Design the handle that plugs and unplugs a drive tray in a server. Measure from its upright 3 mm pin and the bay floor. It lies in a pocket 2.3 to 10.8 mm up, in a front bowed at 380 radius, whose face is 10.3 ahead of the pin and 13 ahead at 45 to the right. It opens forward by 80°. Shut, its back stops on a web 0.2 behind the pin and 60 to the right; open, its short end stops on a block, whose face runs from 2.2 right and 7.5 behind the pin to 1.7 right and 10.5 behind. With the handle shut, a fixed catch of the bay lies 1.5 to 4 ahead of the pin, reaching to 8 left of it, 4 to 9 up. The handle must draw the tray in against 60 N and push it out by at least 4 mm, with under 30 N by hand. A release button, pinned 64.5 right and 5 behind, holds the right end shut from in front. A torsion spring round the pin, 7.5 across and 5 high, has one leg on the surrounding front. V-0, black; 100,000 a year.

Drawing in and pushing out happen on opposite faces of the catch, so the short end has two working corners. A solid lug, reaching 10 mm from the pin, swings behind the catch. The bar's own left corner is the heel: at 80° it has pushed the tray out by 4.6 mm. With the hand 70 mm out, 60 N costs about 60 × 10/70 = 9 N before friction.

The right end has a 2.4 mm tooth. Its front face is raked at 42°, so the opening force passes about 0.6 mm from the button's pin and hardly turns the button. Its back is a ramp that pushes the button aside on shutting.

It is moulded in V-0 PC-ABS, hollow from below with a 2 mm top and three ribs. The hub, 12 mm across, holds the spring round a sleeve, and a sector cut in it lets the fixed leg sweep. That hollow hub carries the force of lug or heel, up to about 260 N if someone puts 30 N on a jammed tray, so it must be tested.

The model, in CadQuery:

```python
"""Lever."""

import cadquery as cq
from math import radians, sqrt, tan

PLAY, CUT_PLAY = 0.1, 0.3
SMALL_DRAFT = 1
WEB_T = 1.2
INSIDE_R = 0.5
SMALL_SLOPE = tan(radians(SMALL_DRAFT))
FRONT = -27.5
BOW_R = 380
FRONT_WALL = 2.4
MOUTH = FRONT - 0.5  # just ahead of the bowed front; the panels' cutters reach to here
PIN_BORE = 3.2
PIVOT = (-45, -14.5)
LEVER_Z, LEVER_X, LEVER_BACK, HEEL_R, TIP_R, HUB_R = (2.6, 10.1), (-2, 72), 0.7, 1, 2, 6
LUG_L, LUG_Y, LUG_Z = 10, (-1.5, 3.5), (3.2, 9.6)
PANELS, PANEL_Z, PANEL_DEPTH = [(3, 27.5), (34, 58.5)], (4, 9), 0.8
TOOTH_L, TOOTH_Y, TOOTH_RAKE, POINT_R = 2.4, -3.6, 42, 0.3  # its raked face pulls on the button nearly in line with the button's pin
LEVER_WALL, LEVER_RIBS = 2, [24, 40, 56]
SLEEVE_R, COIL_ROOM_R, COIL_ROOM_H, LEG_SLOT, LEG_SLOT_H = 2.7, 4.2, 5.5, (45, 176), 1.4


def bow(x, back=0):
    """The y of the bowed front at x, or of a face that lies back from it.

    Here x and y count from the middle of the tray front's rear face, and the pin is at PIVOT; the lever itself is drawn about its pin.
    """
    return FRONT + BOW_R - sqrt((BOW_R - back) ** 2 - x * x)


def lever_front(x, deeper=0):
    return x, bow(x + PIVOT[0], LEVER_BACK + deeper) - PIVOT[1]


def lever_arc(x0, x1, deeper=0):
    return [lever_front(x, deeper) for x in (x0, (x0 + x1) / 2, x1)]


def lever_panels():
    """The two shallow panels in the lever's face."""
    panels = cq.Workplane("XY", origin=(0, 0, PANEL_Z[0]))
    for x0, x1 in PANELS:
        start, middle, end = lever_arc(x0, x1, PANEL_DEPTH)
        panels = (
            panels.moveTo(*start)
            .threePointArc(middle, end)
            .lineTo(x1, MOUTH - PIVOT[1])
            .lineTo(x0, MOUTH - PIVOT[1])
            .close()
        )
    return panels.extrude(PANEL_Z[1] - PANEL_Z[0])


(foot, top), (nose, tip) = LEVER_Z, LEVER_X
height = top - foot
above = cq.Workplane("XY", origin=(0, 0, top))
below = cq.Workplane("XY", origin=(0, 0, foot))

# Bar: its left corner is the heel that ejects the tray; the button catches its tooth, whose back is a ramp
heel, middle, toe = lever_arc(nose, tip)
bar = (
    cq.Sketch()
    .arc(heel, middle, toe)
    .segment((tip, 0))
    .segment((nose, 0))
    .close()
    .assemble()
    .reset()
    .vertices(cq.selectors.NearestToPointSelector((*heel, 0)))
    .fillet(HEEL_R)
    .reset()
    .vertices(cq.selectors.NearestToPointSelector((*toe, 0)))
    .fillet(TIP_R)
    .reset()
)
root = (tip - TOOTH_L, TOOTH_Y - 2 * TOOTH_L * tan(radians(TOOTH_RAKE)))
tooth = (
    cq.Sketch()
    .polygon([root, (tip + TOOTH_L, TOOTH_Y), (tip, 0), (tip - TOOTH_L, 0), root])
    .vertices(">X")
    .fillet(POINT_R)
    .reset()
)
lever = (
    above.placeSketch(bar)
    .extrude(-height, taper=SMALL_DRAFT)
    .union(above.placeSketch(tooth).extrude(-height, taper=SMALL_DRAFT))
    .union(above.circle(HUB_R).extrude(-height, taper=SMALL_DRAFT))
    .cut(lever_panels())
)

# The lug is solid; its front face draws the tray home and locks it
lug = cq.Sketch().rect(nose + LUG_L, LUG_Y[1] - LUG_Y[0]).vertices().fillet(INSIDE_R).reset()
lever = lever.union(
    cq.Workplane("XY", origin=((nose - LUG_L) / 2, sum(LUG_Y) / 2, LUG_Z[1]))
    .placeSketch(lug)
    .extrude(LUG_Z[0] - LUG_Z[1], taper=SMALL_DRAFT)
)

# Hollow from below, with room for the spring
rib_sides = [x + side * WEB_T / 2 for x in LEVER_RIBS for side in (-1, 1)]
bounds = [FRONT_WALL, *rib_sides, tip - LEVER_WALL]
for x0, x1 in zip(bounds[::2], bounds[1::2]):
    start, middle, end = lever_arc(x0, x1, FRONT_WALL)
    if x0 == FRONT_WALL:
        left = [(0, -LEVER_WALL), (0, PLAY - COIL_ROOM_R)]
    else:
        left = [(x0, -LEVER_WALL)]
    lever = lever.cut(
        below.moveTo(*start)
        .threePointArc(middle, end)
        .polyline([(x1, -LEVER_WALL), *left], includeCurrent=True)
        .close()
        .extrude(height - LEVER_WALL, taper=SMALL_DRAFT)
    )
lever = lever.cut(below.circle(COIL_ROOM_R).extrude(COIL_ROOM_H, taper=SMALL_DRAFT))

# The spring's fixed leg sweeps through a sector, whose end keeps it wound until the lever is fitted
lever = lever.cut(
    below.cylinder(
        LEG_SLOT_H, HUB_R + CUT_PLAY, angle=LEG_SLOT[1] - LEG_SLOT[0], centered=(True, True, False)
    ).rotate((0, 0, 0), (0, 0, 1), LEG_SLOT[0])
)

# Sleeve round the pin, which carries the coil
lever = (
    lever.union(above.circle(SLEEVE_R + height * SMALL_SLOPE).extrude(-height, taper=SMALL_DRAFT))
    .faces(">Z")
    .workplane(origin=(0, 0, top))
    .hole(PIN_BORE)
)

result = lever
```
